A tiny motor drives the lead screw of a model-aircraft servo through one pair of gears, and this is the gear on the motor. Distances count from the motor can's front face: the 0.6 mm shaft ends at 3.1 mm, has a straight knurl 0.64 mm over its crests from 1.6 to 2.8 mm, and leaves a fixed sleeve at 1.2 mm. The mating wheel has 34 teeth of module 0.18, 20° pressure angle, profile shift -0.23 and 6.45 mm tip diameter; its teeth are thinned by 0.05 mm for backlash and lie from 2.0 to 2.85 mm, on centres of 3.9 mm that may vary from 3.87 to 3.965. It must turn at about 1/3.8 of motor speed and is slid into mesh from the shaft's free end. The motor reaches 70,000 rpm and stalls at 0.2 N mm. We need 200,000 a year.

A ratio of about 3.8 with a 34-tooth wheel means nine teeth. The gear is moulded in PA6, which runs quietly at this speed and is strong enough: 0.2 N mm at 0.81 mm radius is only 0.25 N on a tooth.

Nine teeth are weak at the root, so a profile shift of 0.4 thickens them. The roots are hollowed to 1.2 mm diameter, which gives the wheel's tips room at the closest centres. The toothed length is 1.95 mm against the wheel's 0.85, so axial float cannot break the mesh. At the motor's end a plain 0.4 mm rim ties the teeth together; at the free end they are pointed over 0.15 mm to let the wheel in.

The bore is 0.58 mm, so the knurl's crests bite 0.03 mm a side. It is blind and stops on the shaft's end, which sets the gear's position without a gauge.

The model, in FreeCAD:

```python
"""Pinion, along Z: its free end is at z = 0, 3.65 mm from the motor can's front face, and +Z points to the motor.

MOTOR_X and PINION_X are places along the servo, of which only the difference counts here.
"""

import math
import FreeCAD as App
import Part
from FreeCAD import Vector

MOTOR_X = -6.85  # the can's front face
SHAFT_D = 0.6
SHAFT_OUT = 3.1
MODULE = 0.18
PRESSURE_ANGLE = 20
TOOTH_LEAD_IN = (0.15, 0.1)  # the ends that slide into mesh are pointed: over this length, lower and thinner by this
PINION_TEETH = 9
PINION_SHIFT = 0.4
PINION_D = 2.1
PINION_ROOT_D = 1.2
PINION_L = 2.35
PINION_X = -10.5
SHROUD_L = 0.4  # the plain rim that ties the teeth together at the motor's end
PINION_FLOOR = MOTOR_X - SHAFT_OUT - PINION_X  # its blind bore stops on the shaft's end
SHAFT_PRESS = 0.02  # on the motor's plain shaft; the knurl's crests bite 0.03 a side
LEAD_IN = 0.1


def gear_outline(teeth, shift, tip_d, root_d, thinned):
    """Involute teeth with round roots, the first centred on +X."""
    pressure = math.radians(PRESSURE_ANGLE)
    pitch_r = MODULE * teeth / 2
    base_r, root_r, tip_r = pitch_r * math.cos(pressure), root_d / 2, tip_d / 2
    thickness = MODULE * (math.pi / 2 + 2 * shift * math.tan(pressure)) - thinned

    def half_angle(r):
        roll = math.acos(min(base_r / r, 1))
        return thickness / (2 * pitch_r) + math.tan(pressure) - pressure - math.tan(roll) + roll

    def polar(r, angle):
        return Vector(r * math.cos(angle), r * math.sin(angle), 0)

    def flank(middle, side, radii):
        curve = Part.BSplineCurve()
        curve.interpolate([polar(r, middle + side * half_angle(r)) for r in radii])
        return curve.toShape()

    radii = [base_r + (tip_r - base_r) * f for f in (0, 0.1, 0.3, 0.6, 1)]
    step, foot = 2 * math.pi / teeth, half_angle(base_r)
    edges = []
    for middle in (k * step for k in range(teeth)):
        tip = [polar(tip_r, middle + side * half_angle(tip_r)) for side in (-1, 0, 1)]
        root = [polar(base_r, middle + foot), polar(root_r, middle + step / 2), polar(base_r, middle + step - foot)]
        edges += [
            flank(middle, -1, radii),
            Part.Arc(*tip).toShape(),
            flank(middle, 1, radii[::-1]),
            Part.Arc(*root).toShape(),
        ]
    return Part.Wire(edges)


def toothed(teeth, shift, tip_d, root_d, thinned, square_end, pointed_end):
    """A toothed body between two heights, with its teeth pointed at the second."""
    long, less = TOOTH_LEAD_IN
    full = gear_outline(teeth, shift, tip_d, root_d, thinned)
    point = gear_outline(teeth, shift, tip_d - 2 * less, root_d, thinned + less)
    knee = pointed_end - math.copysign(long, pointed_end - square_end)
    sections = [
        full.translated(Vector(0, 0, square_end)),
        full.translated(Vector(0, 0, knee)),
        point.translated(Vector(0, 0, pointed_end)),
    ]
    return Part.makeLoft(sections, True, True)


teeth = toothed(PINION_TEETH, PINION_SHIFT, PINION_D, PINION_ROOT_D, 0, PINION_L - SHROUD_L, 0)
shroud = Part.makeCylinder(PINION_D / 2, SHROUD_L, Vector(0, 0, PINION_L - SHROUD_L))
bore_r = (SHAFT_D - SHAFT_PRESS) / 2
bore = Part.makeCylinder(bore_r, PINION_L - PINION_FLOOR, Vector(0, 0, PINION_FLOOR))
lead_in = Part.makeCone(bore_r, bore_r + LEAD_IN, LEAD_IN, Vector(0, 0, PINION_L - LEAD_IN))

result = teeth.fuse(shroud).cut(bore).cut(lead_in)
Part.show(result)
```
